- Back wall of a motor drawer. While the drawer is out for loading, it must close the mouth of the machine, behind which a platen stands at up to 200 °C.
- Datum: top of the tray, its middle, and the plane that meets the mouth when the drawer is fully out.
- Mouth: 136 mm wide, upper edge 51 mm above the tray.
- On its way the guard passes under the platen, whose hot face is 52 mm above the tray.
- Seat: a flat bar of the 8 mm aluminium tray, from 5 mm in front of the plane to 21 mm behind it.
- A sprung leaf, 57 to 66 mm left of the middle, crosses the plane with its top 6.1 mm above the tray. It slopes down to the rear, where it widens to 71, and must stay free.
- A hand may push on the guard; above 14 N the drawer gives way.
- 1,500 a year.

The guard has to fill the mouth, yet travel through the machine without touching. It is 130 mm wide and 48 high, which leaves 3 mm at the sides and top of the mouth and 4 mm under the hot platen.

At the foot the sprung leaf is in the way. There the sheet is only 110 mm wide, so the leaf has 2 mm beside it and nearly 2 mm above. The notches this leaves are 8 mm high, too low for a 12 mm test finger. Both sides have one, which keeps the blank symmetrical.

Sheet of 1 mm is enough, because the drawer yields before the guard does: 14 N at the top gives 14 x 48 / (110 x 1² / 6) = 37 MPa at the fold, and DC01 yields from 140.

A single bend makes the foot, 17 mm long, which fits on the tray's bar and takes two M4 screws. The piece is laser-cut, with its upper corners rounded to 2 mm, then tumbled and powder coated, since fingers can touch it.

The part in OpenSCAD (millimetres):

```openscad
// Finger guard. The drawer's back wall, which shuts the mouth in front of the hot platen while the drawer is out.

$fn = 96;

SKIN = 1;
CLEARANCE = 4.5;  // M4
DECK_Z = 140;
MOUTH_W = 136;
MOUTH_Z = 209;
FLANGE_HOLE = 11;
GUIDE_H = 10;
TRAY_T = 8;
TRAY_Z = DECK_Z + GUIDE_H + TRAY_T;
BRACKET_FOOT = 17;
BRACKET_X = 38;
GUARD_GAP = 3;
GUARD_FOOT_W = 110;
GUARD_NOTCH = 8;
CORNER_R = 2;
SIDES = [-1, 1];
eps = 0.01;

half = MOUTH_W / 2 - GUARD_GAP;
height = MOUTH_Z - GUARD_GAP - TRAY_Z;

function arc(c, r, angles) = [for (a = angles) c + r * [cos(a), sin(a)]];

// Bent sheet: an upright and a foot, with an inner bend radius equal to the thickness.
module folded(rise, foot, thick, width) {
    radius = thick;
    outer = radius + thick;
    step = 90 / 24;
    rotate([90, 0, 90])
        linear_extrude(width, center = true)
            polygon(concat(
                [[0, rise]],
                arc([outer, outer], outer, [for (i = [0:24]) 180 + i * step]),
                [[foot, 0], [foot, thick]],
                arc([outer, outer], radius, [for (i = [0:24]) 270 - i * step]),
                [[thick, rise]]
            ));
}

module wall() {
    translate([0, SKIN, 0])
        rotate([90, 0, 0])
            linear_extrude(SKIN)
                hull() {
                    translate([-half, GUARD_NOTCH])
                        square([2 * half, height - GUARD_NOTCH - CORNER_R]);
                    for (s = SIDES)
                        translate([s * (half - CORNER_R), height - CORNER_R])
                            circle(CORNER_R);
                }
}

difference() {
    union() {
        folded(height, BRACKET_FOOT, SKIN, GUARD_FOOT_W);
        wall();
    }
    // Guard screws
    for (s = SIDES)
        translate([s * BRACKET_X, FLANGE_HOLE, -eps])
            cylinder(d = CLEARANCE, h = SKIN + 2 * eps);
}
```
